A racing quadcopter's camera tilts on this part, above the electronics. Datum: centre of its underside; x left, y back, z up.

- Sits on four posts with threaded M2 studs, 4 mm long, 11.3 mm out on the x and y axes. Comes off by hand.
- The camera cradle, 18.8 mm wide, pivots about x at z 13.6 on two 1.4 mm screws.
- Gates in the cradle's lower side edges, 2.1 mm deep, roof 6 mm below the pivot, need stops: at y −2.6 when level, y −0.8 at 35° up.
- Holds four 0.45 mm wires at (10.8, 4.9) and three 0.8 mm ones at (−10.8, 4.9).
- A USB plug, 10.6 mm wide, reaches z 0.55. It starts 1.3 mm out from (−6.65, 8.34), heading 30° right of straight back.
- 20 N on the lens, 11.5 mm ahead of the pivot.
- 2,000 a year; our printers take rigid filament only.

Coming off by hand without nuts calls for a soft part, so I mould it in TPU. Its 1.7 mm holes stretch over the M2 studs and close on their threads.

The base is a 21.6 mm square, 1.8 mm thick, turned 45° so that a corner lies under each ear. The ears are 7 mm wide and 2 mm thick, with 1.6 mm holes for the pivot screws. The side studs come up right under them, so each ear has a notch 2.8 mm wide at its foot.

A lug inside each ear fills the space from y −2.6 to −0.8 and meets the gate's ends squarely. It stops 7 mm below the pivot, which leaves 0.2 mm under the gate's roof at full tilt. It is 1.9 mm deep, 0.2 mm short of the gate.

Behind the ears, two eyes of 1.1 and 1.7 mm hold the wire bundles snugly. A 0.75 mm relief underneath clears the USB plug, and four triangular windows save a little weight.

The model, in CadQuery:

```python
"""Camera mount."""

import math
import cadquery as cq

STACK_PITCH, STACK_TURN = 16, 45
STACK_R = STACK_PITCH / math.sqrt(2)
M2 = 2
SPACER_H = 4.5
POST_H = 5
BOARD_T = 1
ESC_Z = SPACER_H
ESC_TOP = ESC_Z + BOARD_T
FC_Z = ESC_TOP + POST_H
FC_TOP = FC_Z + BOARD_T
MOUNT_Z = FC_TOP + POST_H
USB_MOUTH, USB_TURN, USB_AXIS = (1.2, 10.6), -15, 1.3
USB_PLUG_W, USB_PLUG_H, USB_PLUG_GAP = 10.6, 8.5, 1.3  # USB 2.0 micro-B: the largest overmould, and how near it comes to the mouth
M14_CLEAR = 1.6
MOUNT_SIZE, MOUNT_CORNER, MOUNT_T, MOUNT_EDGE = 21.6, 1.4, 1.8, 0.5
MOUNT_BAR, MOUNT_WINDOW, MOUNT_HOLE_D = 3.6, 8.4, 0.85 * M2
PIVOT_Z = 30.1
EAR_W, EAR_T, NOTCH_W, NOTCH_H = 7, 2, 2.8, 3.6
LUG_FRONT = -2.6
LUG_BACK = -0.8
LUG_TOP = -7
LUG_T = 1.9
EYE_X, EYE_Y, EYE_D = 10.8, 4.9, 3.4
VIDEO_D, VIDEO_RING, SERIAL_D, SERIAL_RING = 0.45, 0.32, 0.8, 0.47  # the wires, and the circle on which they lie in their eye
EYES = [(EYE_X, VIDEO_D + 2 * VIDEO_RING), (-EYE_X, SERIAL_D + 2 * SERIAL_RING)]
CRADLE_W = 18.8


def usb_relief():
    """Room for the corner of the largest USB plug, in the mount's underside."""
    spare = 0.2
    height = FC_TOP + USB_AXIS + USB_PLUG_H / 2 + spare - MOUNT_Z
    return (
        cq.Workplane("XY")
        .box(USB_PLUG_W + 2 * spare, 2, height, centered=(True, False, False))
        .translate((0, USB_PLUG_GAP - spare, 0))
        .rotate((0, 0, 0), (0, 0, 1), USB_TURN)
        .translate((*USB_MOUTH, 0))
        .rotate((0, 0, 0), (0, 0, 1), STACK_TURN)
    )


rise, relief = PIVOT_Z - MOUNT_Z, usb_relief()

mount = (
    cq.Workplane("XY")
    .rect(MOUNT_SIZE, MOUNT_SIZE)
    .extrude(MOUNT_T)
    .edges("|Z")
    .fillet(MOUNT_CORNER)
    .faces(">Z")
    .edges()
    .fillet(MOUNT_EDGE)
    .rotate((0, 0, 0), (0, 0, 1), STACK_TURN)
)

bar = MOUNT_BAR / 2
window = (
    cq.Workplane("XY")
    .polyline([(bar, bar), (MOUNT_WINDOW - bar, bar), (bar, MOUNT_WINDOW - bar)])
    .close()
    .extrude(MOUNT_T)
)
for turn in (0, 90, 180, 270):
    mount = mount.cut(window.rotate((0, 0, 0), (0, 0, 1), turn))

ear_plane = cq.Workplane("YZ").workplane(offset=CRADLE_W / 2)
ear = (
    ear_plane
    .moveTo(-EAR_W / 2, 0)
    .lineTo(EAR_W / 2, 0)
    .lineTo(EAR_W / 2, rise)
    .threePointArc((0, rise + EAR_W / 2), (-EAR_W / 2, rise))
    .close()
    .extrude(EAR_T)
    .faces(">X")
    .edges("not <Z")
    .fillet(MOUNT_EDGE)
)
pivot_hole = ear_plane.center(0, rise).circle(M14_CLEAR / 2).extrude(EAR_T)
notch = ear_plane.center(0, MOUNT_T + NOTCH_H / 2).rect(NOTCH_W, NOTCH_H).extrude(EAR_T)
lug = (
    cq.Workplane("XY")
    .box(LUG_T, LUG_BACK - LUG_FRONT, rise + LUG_TOP, centered=False)
    .translate((CRADLE_W / 2 - LUG_T, LUG_FRONT, 0))
)
ear = ear.cut(pivot_hole).cut(notch).union(lug)
mount = mount.union(ear).union(ear.mirror("YZ"))

for x, hole in EYES:
    eye = cq.Workplane("XY").center(x, EYE_Y)
    mount = mount.union(eye.circle(EYE_D / 2).extrude(MOUNT_T))
    mount = mount.cut(eye.circle(hole / 2).extrude(MOUNT_T))

screw_holes = (
    cq.Workplane("XY")
    .polarArray(STACK_R, 0, 360, 4)
    .circle(MOUNT_HOLE_D / 2)
    .extrude(MOUNT_T)
)
mount = mount.cut(screw_holes).cut(relief)

result = mount
```
